We need 300 pinions a year for the last joint of a robot's wrist. Each sits on a reducer's output shaft, with the shaft's 44 mm shoulder as datum: a 21 mm core, six splines 5 mm wide and 2 mm high up to 21 mm, and the shaft's end at 22 mm, where an M8 screw with a 30 mm washer holds the pinion. It drives a gear with 32 teeth of module 2, 54 mm away, whose teeth lie from 5 to 23 mm. It passes 78 N m, 187 N m at peak, at 124 rpm in grease, with 0.02 to 0.03 mm of play in the mesh. It goes in through a bore 54 mm across.

At 54 mm and module 2 the pair has 54 teeth, so the pinion gets 22. Its tips are 48 mm across, 3 mm clear of the bore it goes in through. The peak puts 187/0.022 = 8.5 kN on an 18 mm face. That calls for a case-hardened gear, so it is 16MnCr5, turned from bar and hobbed, with flanks ground after hardening to hold the small play.

The teeth run from 4 to 23 mm and cover the whole face of the other gear. Below them a 34 mm hub stands on the shaft's shoulder.

The pinion ends 1 mm beyond the shaft, so the washer clamps the pinion and not the shaft's end.

Six spline grooves are broached through, with 0.3 mm of room over the splines. At peak their sides bear about 65 MPa. More than 6 mm of steel is left between the grooves and the tooth roots.

CAD program (CadQuery, mm):

```python
"""Axis 6 pinion. z = 0 is the reducer's mounting face; the shaft's shoulder, the brief's datum, lies at z = 13."""

import math
import cadquery as cq

SPLINES = {21: (6, 5, 2)}  # ISO 14: count, width, height over the core
KEY_ROOM = 0.3  # over a key, in the hub
LEAD_IN = 0.5

nose = 12
shaft = 21
FINE_BACKLASH = 0.01  # the pinion's flanks are ground after hardening
module, teeth, z0, z1 = 2, 22, 17, 36
tip = module * (teeth + 2)
start = nose + 1


def polar(r, angle):
    return r * math.cos(math.radians(angle)), r * math.sin(math.radians(angle))


def half_tooth(r, module, teeth, backlash=0):
    """Half the angle that a 20 degree involute tooth takes at radius r."""
    pressure = math.radians(20)
    here = math.acos(min(1, module * teeth / 2 * math.cos(pressure) / r))
    return (math.pi / 2 - backlash / module) / teeth + math.tan(pressure) - pressure - math.tan(here) + here


def at(r):
    """The gap's flank at radius r, with the gap on +x."""
    return polar(r, 180 / teeth - math.degrees(half_tooth(r, module, teeth, FINE_BACKLASH)))


# Half section (r, z) of the blank
blank = (
    cq.Workplane("XZ")
    .polyline(
        [
            (shaft / 2 + LEAD_IN, start),
            (34 / 2 - LEAD_IN, start),
            (34 / 2, start + LEAD_IN),
            (34 / 2, z0),
            (tip / 2 - LEAD_IN, z0),
            (tip / 2, z0 + LEAD_IN),
            (tip / 2, z1 - LEAD_IN),
            (tip / 2 - LEAD_IN, z1),
            (shaft / 2 + LEAD_IN, z1),
            (shaft / 2, z1 - LEAD_IN),
            (shaft / 2, start + LEAD_IN),
        ]
    )
    .close()
    .revolve(360, (0, 0, 0), (0, 1, 0))
)

# The gaps of the spur gear; a tooth stands on +x
root, base = tip / 2 - 2.25 * module, module * teeth / 2 * math.cos(math.radians(20))
radii = [base + (tip / 2 + 0.2 - base) * (k / 4) ** 1.5 for k in range(5)]
flank = [at(r) for r in radii]
opposite = [(x, -y) for x, y in reversed(flank)]
x, y = at(root)
gap = (
    cq.Workplane("XY", origin=(0, 0, z0))
    .moveTo(x, y)
    .lineTo(*flank[0])
    .spline(flank[1:], includeCurrent=True)
    .lineTo(*opposite[0])
    .spline(opposite[1:], includeCurrent=True)
    .lineTo(x, -y)
    .close()
    .extrude(z1 - z0)
    .val()
)
gaps = (
    cq.Workplane("XY")
    .polarArray(0, 180 / teeth, 360, teeth)
    .eachpoint(lambda loc: gap.moved(loc))
)

# Grooves for the shaft's straight splines
count, wide, high = SPLINES[shaft]
reach = shaft / 2 + high + KEY_ROOM
splines = (
    cq.Workplane("XY", origin=(0, 0, start))
    .polarArray(reach / 2, 0, 360, count)
    .box(reach, wide, z1 - start, centered=(True, True, False), combine=False)
)

result = blank.cut(gaps).cut(splines)
```
